A paint regulator and the end of a hose conduit ride on the elbow of a painting robot. This part holds both.

- It mounts on a flat, upright steel face with two M5 threads, 17 mm apart on a level line.
- The regulator has a 32 mm square body, weighs 0.22 kg, and stands upright on an M12 stud 10 mm long with a 6 mm high nut.
- The conduit fitting has an M25 thread 9 mm long, a hexagon 30 mm across flats (34.6 over corners), and a 4 mm high nut. It also stands upright, but its outlet leans 45° along the steel face, away from the regulator: its hose leaves 31 mm above its seat and 17 mm beside its thread's axis.
- The hoses may pull on the conduit fitting with 50 N in any direction as the arm moves.
- Paint mist and solvent wipes.
- Quantity: 200 a year.

The two threads limit the sheet. The regulator's 10 mm stud must pass the sheet and a 6 mm nut, so 4 mm is the most it allows. At 4 mm the M25 thread still passes its nut by 1 mm.

In 4 mm 5052-H32, one bend makes an angle: an upright leg 30 mm wide for the two M5 screws, and a level table 74 x 40 mm for the fittings. This alloy bends well at an inside radius of 4 mm and stands up to paint mist bare.

The conduit's hole lies 48 mm out, over the 30 mm neck, which carries its pull into the bend. The hose's end is 40 mm out from there and 33 mm up, a lever of 52 mm. So 50 N gives 2,600 N mm on a section modulus of 30 × 4²/6 = 80 mm³, or 33 MPa. The hose's end is also 15 mm beside the neck's middle, which with the 33 mm up makes a lever of 36 mm for twist. So 50 N twists the neck with up to 1,800 N mm, or 1,800 × (3 + 1.8 × 4/30) / (30 × 4²) = 12 MPa in shear.

The regulator's hole is 36 mm beside it. That leaves 2.7 mm between the regulator's body and the corners of the fitting's hexagon. Holes are 12.5 and 25.5 mm, cut with the outline.

The part in CadQuery (millimetres):

```python
"""Regulator bracket. y = 0 is the steel face, and z = 0 the table's underside.
x is counted along the face from the elbow's axis, so the two threads lie at 85 and 102."""

import cadquery as cq

CLEAR = {3: 3.4, 4: 4.5, 5: 5.5, 6: 6.6, 8: 9, 12: 13.5}
BEND = {4: 4, 5: 7.5}  # inside radius, by the sheet's thickness
SHELF = (79, 109)
SHELF_OUT = 68
SHELF_T = 4
SHELF_SCREWS = [(85, 24), (102, 24)]
REGULATOR_AT, CONDUIT_AT = (56, 48), (92, 48)


def oblong(u0, u1, v0, v1, r, t):
    return (
        cq.Workplane("XY")
        .center((u0 + u1) / 2, (v0 + v1) / 2)
        .rect(u1 - u0, v1 - v0)
        .extrude(t)
        .edges("|Z")
        .fillet(r)
    )


def angle_piece(foot, upright, width, t):
    """Sheet with one square bend; the outer faces meet on the x axis."""
    return (
        cq.Workplane("YZ", origin=(width[0], 0, 0))
        .polyline([(0, 0), (foot, 0), (foot, t), (t, t), (t, upright), (0, upright)])
        .close()
        .extrude(width[1] - width[0])
        .edges("|X and <Y and <Z")
        .fillet(BEND[t] + t)
        .edges(cq.selectors.NearestToPointSelector(((width[0] + width[1]) / 2, t, t)))
        .fillet(BEND[t])
        .edges("|Y and >Z")
        .fillet(5)
    )


table = oblong(REGULATOR_AT[0] - 18, CONDUIT_AT[0] + 20, SHELF_OUT - 40, SHELF_OUT, 6, SHELF_T)
regulator_hole = cq.Workplane("XY").moveTo(*REGULATOR_AT).circle(12.5 / 2).extrude(SHELF_T)
conduit_hole = cq.Workplane("XY").moveTo(*CONDUIT_AT).circle(25.5 / 2).extrude(SHELF_T)
screw_holes = cq.Workplane("XZ").pushPoints(SHELF_SCREWS).circle(CLEAR[5] / 2).extrude(-SHELF_T)

result = (
    angle_piece(SHELF_OUT - 10, SHELF_SCREWS[0][1] + 8, SHELF, SHELF_T)
    .union(table)
    .cut(regulator_hole)
    .cut(conduit_hole)
    .cut(screw_holes)
)
```
